Both axes of a telescope mount have a friction clutch: a quarter turn of a lever drives a screw inward and locks a wheel's sleeve to its housing. This part goes between screw and sleeve. Heights are from the sleeve's surface.

- Sleeves: aluminium, 62 mm on one axis and 42 mm on the other, greased.
- Housing wall 12 mm thick, with a 6.8 mm radial hole, tapped M8 from the outside down to 1.5 mm.
- Screw thrust about 600 N, from a flat end 6.4 mm across.
- To hold: 3 N m on the larger sleeve, 2 N m on the smaller.
- The sleeve must not be scored by the turning screw.
- −10 to 40 °C.
- 8,000 a year, one part for both axes.

A screw that bears directly on the sleeve would grind it at each turn. The pad is there to stay still while the screw turns on its back. Brass rubs kindly on aluminium, and a short turned slug is the cheapest form.

It is 6.7 mm across in the 6.8 mm hole, so it hardly tilts but still drops in through the thread. At 3.5 mm long it leaves 8.5 mm of the wall for the screw's thread.

The inner end is flat, so the same pad suits both sleeves and beds in on each. Both ends have 0.35 mm chamfers, but they are not alike: the back has a nose, and the pad must go in with its nose outward, toward the screw. The other way round, the nose would turn on the sleeve and score it. The fitter can see the nose down the hole before the screw goes in.

The nose is 2.5 mm across and 0.3 mm high, within the pad's length. Without it, a new pad would turn with the screw and rub the sleeve. It touches the round sleeve only along a 6 mm line, which at a friction of 0.1 resists with 0.1 × 600 × 6/4 = 90 N mm, while the screw's flat end would drive a plain 6 mm back with 0.1 × 600 × 2/3 × 3 = 120 N mm. On the nose it drives with only 0.1 × 600 × 2/3 × 1.25 = 50 N mm, and presses with 600 / 4.9 = 122 N/mm², which half-hard brass bears. The nose is greased when the pad is fitted: dry, at twice the friction, the screw would drive it with 100 N mm and turn the pad after all.

With greased friction of 0.1 at the pad and again where the sleeve is pushed against the far side of its bore, 600 N holds 2 × 0.1 × 600 × 0.031 = 3.7 N m, and 2.5 N m on the smaller sleeve. The margin is modest and is to be tested.

The part in CadQuery (millimetres):

```python
"""Clutch pad. ."""

import cadquery as cq

PAD_LENGTH, PAD_NOSE, PAD_NOSE_HEIGHT = 3.5, 2.5, 0.3  # the screw turns on the nose, too small to take the pad along
PAD_BACK = PAD_LENGTH - PAD_NOSE_HEIGHT
CLUTCH_PAD_PROFILE = [(0, 0), (3, 0), (3.35, 0.35), (3.35, PAD_BACK - 0.35), (3, PAD_BACK), (PAD_NOSE / 2, PAD_BACK), (PAD_NOSE / 2, PAD_LENGTH), (0, PAD_LENGTH)]

result = cq.Workplane("XZ").polyline(CLUTCH_PAD_PROFILE).close().revolve(360, (0, 0), (0, 1))
```
